Behind a servo motor's rear plate sits a 36 mm encoder with its leads looped out to a radius of 33 mm, and it needs a watertight cover that also carries the motor's connector. With the cover's mouth and the shaft's axis as datum, the encoder ends 32 mm back; M3 screws at (±25, ±40.5) hold the cover to a plate 89 mm over its flats, with a 1.5 mm silicone gasket between that wants about a quarter of squeeze; a round lip on the plate, 76.2 mm across, reaches 1.05 mm into the cover's mouth; the connector's 28 mm square base sits on one side, 44.5 mm from the axis and centred 19.75 mm back, with M3 screws on a 22.6 mm square reaching 5.5 mm in, a 17.2 mm lead sleeve and an O-ring of 20 mm bore. Mounting screws with 10 mm heads on a 100 mm circle at 45° must stay reachable from behind, the depth may be 50 mm, and 12,000 are needed yearly.

A closed cup with a connector seat is a natural die casting, in A380, with 2.8 mm walls and a 5° taper to draw it. It is 40.75 mm deep, which leaves about 6 mm behind the encoder. The round part between its flats has a radius of 42.4 mm, so a mounting screw's head clears it by 2.6 mm, and the flanks of the flats by 1.8 mm.

Four feet, 1.15 mm high, stand under the screws. They meet the plate metal to metal and set the gasket's squeeze at 0.35 mm however hard the screws are driven. The cup is scalloped round the screws so that their heads sit on 3.2 mm ears.

The connector's side is cast with draft, then milled flat and square. The wall there is about 4 mm, less than the tapped holes need. Two ribs inside back them up, so the holes stay blind and don't leak. The 18 mm lead hole stays inside the O-ring.

CAD program (CadQuery, mm):

```python
"""Encoder cover: z = 0 at its mouth, the cup toward -z, the connector at -x.

BODY_L and the names that end in _Z count from the mounting face at the motor's front.
"""

import math
import cadquery as cq

BODY_L = 130  # mounting face to rear
BODY_W = 89  # over the housing's flats
ARM_W = 57.2  # width of a flat, between the corner notches
NOTCH_R = 5
ARM_R = 2.5
DRAFT = 1  # on the rims of the castings
CAST_FILLET = 1
THREAD_PITCHES = {3: 0.5, 4: 0.7, 5: 0.8}
FLANGE_T = 10
HOUSING_L = 74.5
PLATE_T = 3.6
M3_HOLE_D = 3.4
GASKET_T, GASKET_SQUEEZE = 1.5, 0.35  # 50 Shore A; with sheet to +-0.15 and feet to +-0.05 it is squeezed 11 to 33%
EAR_T = 3.2
FOOT_R, FOOT_H = 5.5, GASKET_T - GASKET_SQUEEZE  # under each screw: metal on metal sets the gasket's squeeze
COVER_TAPER = 5
COVER_WALL = 2.8
COVER_ROUND_R = 42.4
COVER_END_R, COVER_CORNER_R = 4, 5.5
PAD_TAPER = 6.5  # the flanks of the connector's side
COVER_SCREW_X, COVER_SCREW_Y = 25, 40.5
SCALLOP_R = 6.2
HUMP_W = 42
PAD_WALL, PAD_DRAFT = 3.5, 1.5  # under the connector
PAD_RIB_W, PAD_RIB_H, PAD_RIB_AT = 6.5, 6, 4  # take the connector's screws
PAD_HOLE_D = 18
PAD_TAP = (6.4, 7.6)
PAD_STOCK = (1.35, 0.1)  # as cast, at the mouth and at the end
SWIVEL_Z = -109
BASE_PITCH = 22.6
HOUSING_Z = -FLANGE_T
PLATE_Z = HOUSING_Z - HOUSING_L
GASKET_Z = PLATE_Z - PLATE_T
COVER_Z = GASKET_Z - FOOT_H
COVER_L = BODY_L + COVER_Z


def slope(degrees):
    return math.tan(math.radians(degrees))


def corners(x, y):
    return [(x, y), (-x, y), (-x, -y), (x, -y)]


COVER_SCREWS = corners(COVER_SCREW_X, COVER_SCREW_Y)
BASE_SCREWS = corners(BASE_PITCH / 2, BASE_PITCH / 2)


def tapped_hole(d, tap_depth, drill_depth):
    """A blind thread down from z = 0, with the drill's 140 degree point."""
    r = (d - THREAD_PITCHES[d]) / 2
    return (
        cq.Workplane("XZ")
        .polyline([(0, 0), (d / 2, 0), (d / 2, -tap_depth), (r, -tap_depth), (r, -drill_depth), (0, -drill_depth - r * slope(20))])
        .close()
        .revolve(360, (0, 0, 0), (0, 1, 0))
    )


def cup_section(depth, wall, pad):
    """The cover's outline at that depth, or with a wall that of its room; pad is the x of the connector's side."""
    inset, part = wall + depth * slope(COVER_TAPER), depth / COVER_L
    half, arm, scallop = BODY_W / 2 - inset, ARM_W / 2 - wall - depth * slope(PAD_TAPER), SCALLOP_R + inset
    edge = max(ARM_R + (COVER_CORNER_R - ARM_R) * part - wall, 1.5)
    on_arm = lambda v: abs(abs(v.Y) - arm) < 1e-6
    on_scallop = lambda v: abs(math.dist((abs(v.X), abs(v.Y)), COVER_SCREWS[0]) - scallop) < 1e-6
    on_round = lambda v: abs(math.hypot(v.X, v.Y) - COVER_ROUND_R + inset) < 1e-6
    sketch = (
        cq.Sketch()
        .circle(COVER_ROUND_R - inset)
        .rect(HUMP_W, 2 * half - 0.4)
        .push([((half + pad) / 2, 0)])
        .rect(half - pad, 2 * arm)
        .reset()
        .push(COVER_SCREWS)
        .circle(scallop, mode="s")
        .reset()
        .clean()
    )
    sketch = sketch.vertices().filter(on_scallop).fillet(edge).reset()
    sketch = sketch.vertices().filter(lambda v: on_arm(v) and not on_round(v)).fillet(edge).reset()
    sketch = sketch.vertices().filter(lambda v: on_arm(v) and on_round(v)).fillet(NOTCH_R + wall).reset()
    return sketch.moved(cq.Location((0, 0, -depth)))


def ear_section():
    return cq.Sketch().rect(ARM_W, BODY_W).vertices().fillet(ARM_R).reset()


def cover_outside():
    """The cup and its two ears, solid, with the connector's side as cast."""
    pad_mouth, pad_end = (-BODY_W / 2 - stock for stock in PAD_STOCK)
    ears = cq.Workplane("XY").placeSketch(ear_section()).extrude(-EAR_T, taper=DRAFT)
    return (
        cq.Workplane("XY")
        .placeSketch(cup_section(0, 0, pad_mouth), cup_section(COVER_L, 0, pad_end))
        .loft(ruled=True)
        .faces("<Z")
        .edges()
        .fillet(COVER_END_R)
        .union(ears)
    )


def cover_feet(radius, height):
    return (
        cq.Workplane("XY")
        .pushPoints(COVER_SCREWS)
        .circle(radius)
        .extrude(height)
        .intersect(cq.Workplane("XY").placeSketch(ear_section()).extrude(height))
    )


def cover_room():
    deep, pad = COVER_L - COVER_WALL, PAD_WALL - BODY_W / 2
    rib_section = (
        cq.Sketch()
        .push([(pad, BASE_PITCH / 2), (pad, -BASE_PITCH / 2)])
        .rect(2 * (PAD_RIB_H + 1), PAD_RIB_W + 2)
        .reset()
        .vertices()
        .fillet(3)
        .reset()
    )
    ribs = (
        cq.Workplane("XY", origin=(0, 0, -COVER_L))
        .placeSketch(rib_section)
        .extrude(COVER_L - PAD_RIB_AT, taper=PAD_DRAFT)
    )
    room = (
        cq.Workplane("XY")
        .placeSketch(cup_section(0, COVER_WALL, pad), cup_section(deep, COVER_WALL, pad + deep * slope(PAD_DRAFT)))
        .loft(ruled=True)
        .cut(ribs)
    )
    upright = room.edges().filter(lambda e: e.BoundingBox().zlen > deep / 2)
    return (
        upright.filter(lambda e: e.Center().x < pad + 1 and abs(e.Center().y) < BASE_PITCH / 2 + PAD_RIB_W)
        .fillet(CAST_FILLET)  # the ribs' roots
        .faces("<Z")
        .edges()
        .fillet(CAST_FILLET)
    )


PAD = cq.Plane(origin=(-BODY_W / 2, 0, SWIVEL_Z - COVER_Z), xDir=(0, 0, 1), normal=(-1, 0, 0))  # on the cover

m3 = tapped_hole(3, *PAD_TAP).val()
outside, feet, room = cover_outside(), cover_feet(FOOT_R, FOOT_H), cover_room()
cover = (
    outside.union(feet)
    .cut(room)
    .cut(cq.Workplane(PAD).rect(3 * COVER_L, 2 * BODY_W).extrude(5))  # the milled pad
    .copyWorkplane(cq.Workplane("XY", origin=(0, 0, FOOT_H)))
    .pushPoints(COVER_SCREWS)
    .hole(M3_HOLE_D)
    .copyWorkplane(cq.Workplane(PAD))
    .pushPoints([(0, 0)])
    .cskHole(PAD_HOLE_D, PAD_HOLE_D + 0.6, 90, depth=PAD_WALL + PAD_RIB_H + 2)
    .copyWorkplane(cq.Workplane(PAD))
    .pushPoints(BASE_SCREWS)
    .cutEach(lambda loc: m3.moved(loc), True)
)

result = cover
```
